Inside a caster wheel, two ball bearings sit on a fixed 40 mm axle. Something has to hold their inner rings 36 mm apart while an M16 bolt clamps the whole stack with about 70 kN. That's your part.

The inner rings are 53 mm across at their faces; touch nothing outside that, because the seals and outer rings turn. Between the bearings the wheel's hub has a 70 mm bore, which turns as well. The wheel is assembled first and the axle pushed through last. Its tip tapers by 2 mm in radius, so your part must not sag further off the axis than that. Quantity: 240 a year.

The clamping force decides the wall. A sleeve of 50 mm outside and 40.3 mm bore has about 546 mm² of end face inside its chamfers, so 70 kN presses it with 128 MPa. C45 takes that without yielding, and the bearings keep their spacing. The 50 mm also stays inside the inner rings' 53.

Length is 36 mm, with both ends square.

Left loose, a plain sleeve would drop 10 mm in the hub's bore and block the axle. A collar of 69 mm diameter, 12 mm wide and halfway along, holds it within 0.5 mm of the axis, and the axle's taper picks it up. In service the sleeve is clamped on the axle, and the collar clears the turning hub.

It is turned from tube, with 0.5 mm chamfers, and blackened.

CAD program (build123d, mm):

```python
"""Distance tube."""

from build123d import *

CASTER_W = 80
BALL_BEARING, BEARING_SINK = (40, 80, 18), 4  # 6208
CASTER_BORE = 70
SLEEVE_D = 50
COLLAR_PLAY, COLLAR_W = 1, 12  # the collar keeps the tube near the axis until the axle is in


def ring_section(bore, outside, z0, z1, edge=0):
    with BuildSketch(Plane.XZ) as section:
        with Locations((bore / 2, z0)):
            Rectangle((outside - bore) / 2, z1 - z0, align=Align.MIN)
        if edge:
            chamfer(section.vertices().filter_by(lambda v: v.X > 0.01), edge)
    return section.sketch


SLEEVE_BORE = BALL_BEARING[0] + 0.3
SLEEVE_L = CASTER_W - 2 * (BEARING_SINK + BALL_BEARING[2])
DISTANCE_TUBE = (SLEEVE_L, CASTER_BORE - COLLAR_PLAY, (SLEEVE_L - COLLAR_W) / 2, COLLAR_W)


def make_sleeve(length, collar, start, width):
    """A sleeve on the caster's axle, with a collar."""
    with BuildPart() as sleeve:
        revolve(ring_section(SLEEVE_BORE, SLEEVE_D, 0, length, 0.5), Axis.Z)
        revolve(ring_section(SLEEVE_D - 2, collar, start, start + width, 0.5), Axis.Z)
    return sleeve.part


result = make_sleeve(*DISTANCE_TUBE)
```
